At the front of a toy robot's chassis a gear turns on this small piece. Take the plate's face on the gear's axis as datum, z outward.

The plate offers only three holes, 2.2 mm wide and 5 mm through, at (5, −5), (−5, 5) and (−5, −5). The gear has a 5.4 mm bore. Its hub ends at z 1.6. A seat round the bore faces outward at z 8, in a 6.8 mm recess that ends at z 10; nothing may stand out of it.

A child presses both joints together and pulls the gear off by hand, and the pivot should then stay in the plate. The gear runs dry at 41 rpm. If the toy is held, it pushes along y with up to 16 N at z 6.5. We need 60,000 a year.

Both joints must spring and the gear runs without grease, so acetal suits. Injection moulding with two slides forms the barbs.

A base 20 mm square and 1.5 mm thick lies on the plate and leaves 0.1 mm under the hub. The post is 5.2 mm thick, which gives the gear 0.2 mm of play. It is slit into two prongs, whose barbs measure 6 mm across and catch 0.1 mm beyond the seat. The tip ends at z 9.8, inside the recess.

The slit lies in the plane of the 16 N push, so both prongs carry it side by side. At the slit's root, 16 × (6.5 − 2.4) = 66 N mm gives about 8 MPa.

Three flat, springy pegs have 0.3 mm barbs behind the holes. Their back ramp is 65° against the post's 30°, so that the gear comes off before the pivot. The pull runs midway between the pegs at (5, −5) and (−5, 5), so the third holds nothing. To bend by 0.3 mm, a prong takes 3 × 2700 × 2.3 × 0.3 / 6.2³ = 23 N and a peg 3 × 2700 × 0.6 × 0.3 / 5.14³ = 11 N. With friction of 0.2, the gear then lets go at 2 × 23 × tan(30° + 11°) = about 40 N, and the pivot at 2 × 11 × tan(65° + 11°) = about 88 N. With a back ramp of 50° the pivot would come out at about 36 N, before the gear.

The model, in build123d:

```python
"""Front pivot."""

from functools import cache
from math import radians, tan
from build123d import *

CELL = 10  # hole grid, finger width and plate thickness
FIT_DRAFT = 0.6
BARB, BARB_RETURN, BARB_LAND = 0.3, 30, 0.15  # pegs and posts spring back behind their holes, and a ramp lets them go when they are pulled
PIVOT_RETURN = 65  # the pegs of a gear's pivot have a steeper ramp, and stay in when the train is held or the gear is pulled off
PEG_HOLE = 2.2
HOLE_DEPTH = 5
PEG_L, PEG_BACK, PEG_W, PEG_TAPER = 6.6, 0.7, 1.5, 1.2  # a peg is flatter than its hole, so that it can give
GEAR_GAP = 3
BORE = 5.4
SEAT_H = 5
POST, POST_TIP, SPLIT, SPLIT_L = 5.2, 1.7, 1.3, 7.4
BASE = 20
BASE_T = 1.5
END_PLAY = 0.1
ON_FLOOR = (Align.CENTER, Align.CENTER, Align.MIN)
FOUR_PEGS = [(x, y) for x in (CELL / 2, -CELL / 2) for y in (CELL / 2, -CELL / 2)]
GEAR_CATCH = GEAR_GAP + SEAT_H + END_PLAY


def turned(*points):
    """A solid of revolution about z through (radius, z) points."""
    with BuildPart() as part:
        with BuildSketch(Plane.XZ) as section:
            Polygon(*points, align=None)
        revolve(section.sketch, Axis.Z)
    return part.part


def lean(height, draft=FIT_DRAFT):
    return height * tan(radians(draft))


def ramp(rise, slope=BARB_RETURN):
    """The length over which a barb's back rises so far."""
    return rise / tan(radians(slope))


def peg(slope):
    """A springy finger below z = 0 that lies against the +x side of its hole, with its barb behind the hole's end"""
    r, crest = PEG_HOLE / 2, HOLE_DEPTH + ramp(BARB, slope)
    blank = turned((0, 0), (r + lean(HOLE_DEPTH), 0), (r, -HOLE_DEPTH), (r + BARB, -crest), (r + BARB, -crest - BARB_LAND), (r - 0.15, -PEG_L), (0, -PEG_L))
    with BuildPart() as part:
        for z, back, width in ((0, PEG_BACK, PEG_W), (-PEG_L, PEG_BACK - BARB, PEG_TAPER)):
            with BuildSketch(Plane.XY.offset(z)), Locations((-back, 0)):
                Rectangle(back + PEG_HOLE, width, align=(Align.MIN, Align.CENTER))
        loft()
        add(blank, mode=Mode.INTERSECT)
    return part.part


def pegs(spots, way=0, clock=0, slope=BARB_RETURN):
    """Pegs on a hole grid that is turned by clock, with their barbs outward along the direction way."""
    one, ahead = peg(slope), Vector(1, 0).rotate(Axis.Z, way)
    middles = [Vector(spot).rotate(Axis.Z, clock) for spot in spots]
    return [Location(middle, (0, 0, way if middle.dot(ahead) > 0 else way + 180)) * one for middle in middles]


def split_post(diameter, hole, catch):
    """A post on z = 0 with the draft of its hole, slit down to a round root, whose two barbs lie against the end of a hole at the height catch."""
    r, crest, top = diameter / 2, catch + ramp(BARB), catch + POST_TIP
    shank = turned((0, 0), (r + lean(catch), 0), (r, catch), (r - 0.2, top), (0, top))
    ring = turned((0, catch - ramp(BARB)), (hole / 2 - BARB, catch - ramp(BARB)), (hole / 2 + BARB, crest), (hole / 2 + BARB, crest + BARB_LAND), (r - 0.3, top), (0, top))
    root = SPLIT / 2 - 0.1
    with BuildPart() as post:
        add(ring)
        Box(CELL, 0.6 * hole, top, align=ON_FLOOR, mode=Mode.INTERSECT)
        add(shank)
        with BuildSketch(Plane.XZ):
            with BuildLine():
                sides = Polyline((root, top - SPLIT_L + root), (SPLIT / 2, top), (-SPLIT / 2, top), (-root, top - SPLIT_L + root))
                ThreePointArc(sides @ 1, (0, top - SPLIT_L), sides @ 0)
            make_face()
        extrude(amount=CELL, both=True, mode=Mode.SUBTRACT)
    return post.part


def gear_post():
    return split_post(POST, BORE, GEAR_CATCH)


def pivot(spots):
    post, pins = gear_post(), pegs(spots, slope=PIVOT_RETURN)
    with BuildPart() as part:
        with BuildSketch():
            RectangleRounded(BASE, BASE, 1)
        extrude(amount=BASE_T)
        add([post, *pins])
    return part.part


@cache
def make_front_pivot():
    """Stands at the chassis's upper edge, where a finger's side takes the place of one hole"""
    return pivot(FOUR_PEGS[1:])


result = make_front_pivot()
```
